- Ends the steel boom of a camera stand and holds the thinner rod that carries the camera.
- Boom: round tube of mild steel, 32 outside and 28 inside, cut square. Its end face is the datum, and the joint to it is permanent.
- Rod: 18 mm aluminium, coaxial with the boom. Its end lies 18 inside the datum. It must slide in by hand, be clamped, and come out again.
- Load: camera and rod bend the joint with about 2 N m; the rod must neither turn nor creep.
- Room beyond the tube's end: 30 along the rod, 45 across.
- In plain view at head height in a theatre, wiped with disinfectant.
- Fifty a year.

A stepped ring turned from S235 bar fits this: it welds to the boom and is bored in the same chucking as its spigot, so rod and boom stay in line.

The spigot is 27.8 mm across and 24 mm long and centres the collar in the tube. The head is 36 mm, leaving a 2 mm step round the tube. The chamfer on its edge takes 1 mm of that, and 1 mm stays flat for the weld; a 1 mm fillet bears under 4 MPa at 2 N m. The head is 22 mm long, so the rod has 40 mm of support. Over that length 2 N m becomes a pair of forces of only 50 N.

The bore is 18.1 mm. The 0.1 mm of play lets the rod slide only while the bore is bare: powder paint 0.06 mm thick would take 0.12 mm off it. So bore and thread are plugged before painting, and greased thinly before the rod goes in: disinfectant creeps into the gap, and rust on the bare steel would hold the rod fast. One M6 set screw takes up the play. The screw sits in the head's middle, where the wall is 9 mm and gives a full thread; the spigot's wall is under 5 mm.

The free end has a 3 mm chamfer outside, for wiping, and a small lead-in for the rod.

The model, in build123d:

```python
"""Boom collar."""

from dataclasses import dataclass
from math import radians, tan
from build123d import *

PITCH = {2: 0.4, 2.5: 0.45, 3: 0.5, 4: 0.7, 5: 0.8, 6: 1, 8: 1.25, 10: 1.5, 12: 1.75, 16: 2}
CORE = {2: 1.6, 2.5: 2.05, 3: 2.5, 4: 3.3, 5: 4.2, 6: 5, 8: 6.8, 10: 8.5, 12: 10.2, 16: 14}
DRILL_POINT = 118
LEAD = 0.5  # lead-in chamfer
POLE = 32
POLE_WALL = 2
COLLAR_D = 36
COLLAR_H = 22
COLLAR_SPIGOT = 24
NECK_D = 18


def facing(origin, way, x=None):
    """A place whose z points that way."""
    return Location(Plane(origin=origin, z_dir=way, x_dir=x))


def around(r, z, n, start=0):
    """n places on a round face, each pointing outward."""
    return [Rot(0, 0, start + 360 * k / n) * facing((r, 0, z), (1, 0, 0), (0, 0, 1)) for k in range(n)]


@dataclass(frozen=True)
class Holes:
    """Like holes; each place's z points out of the metal. kind: "drill", "ream" or "tap" (d is then the thread)."""

    places: list
    d: float
    depth: float
    kind: str = "drill"
    blind: bool = False
    sink: float = 0  # countersink, 90 degrees
    counter: tuple = ()  # counterbore: diameter, depth
    fine: float = 0  # pitch of a fine thread

    @property
    def pitch(self):
        return self.fine or PITCH.get(self.d, 0)

    @property
    def drill(self):
        return {"drill": self.d, "ream": round(20 * (self.d - 0.15)) / 20, "tap": self.d - self.fine if self.fine else CORE.get(self.d)}[self.kind]

    @property
    def drilled(self):
        """Depth of the drill's full diameter."""
        return self.depth + self.blind * {"drill": 0, "ream": 1, "tap": 2 * self.pitch}[self.kind]


def section(*points):
    """Half section of a round piece, on the XZ plane. A point is (radius, z), or (radius, z, chamfer)."""
    corners = []
    for before, point, after in zip(points[-1:] + points, points, points[1:] + points[:1]):
        at = Vector(*point[:2])
        corners += [at + (Vector(*n[:2]) - at).normalized() * point[2] for n in (before, after)] if len(point) > 2 else [at]
    return Plane.XZ * Face(Wire.make_polygon(corners))


def bore(*groups):
    """Cuts holes in the piece that is being built."""
    for h in groups:
        points = [(0, 1)]
        if h.sink:
            points += [(h.sink / 2 + 1, 1), (h.d / 2, (h.d - h.sink) / 2)]
        elif h.counter:
            points += [(h.counter[0] / 2, 1), (h.counter[0] / 2, -h.counter[1]), (h.d / 2, -h.counter[1])]
        else:
            points += [(h.d / 2, 1)]
        if h.blind:
            points += [(h.d / 2, -h.depth)] + [(h.drill / 2, -h.depth), (h.drill / 2, -h.drilled)] * (h.kind != "drill")
            points += [(0, -h.drilled - h.drill / 2 / tan(radians(DRILL_POINT / 2)))]
        else:
            points += [(h.d / 2, -h.depth - 0.5), (0, -h.depth - 0.5)]
        cutter = Solid.revolve(section(*points), 360, Axis.Z)
        with Locations(*h.places):
            add(cutter, mode=Mode.SUBTRACT)


def collar_hole():
    return Holes(around(COLLAR_D / 2, COLLAR_H / 2, 1, 90), 6, (COLLAR_D - NECK_D) / 2 + 1, "tap")


spigot = POLE / 2 - POLE_WALL - 0.1
with BuildPart() as collar:
    revolve(section((NECK_D / 2 + 0.05, -COLLAR_SPIGOT), (spigot, -COLLAR_SPIGOT, 1), (spigot, 0), (COLLAR_D / 2, 0, 1), (COLLAR_D / 2, COLLAR_H, 3), (NECK_D / 2 + 0.05, COLLAR_H, LEAD)), Axis.Z)
    bore(collar_hole())

result = collar.part
```
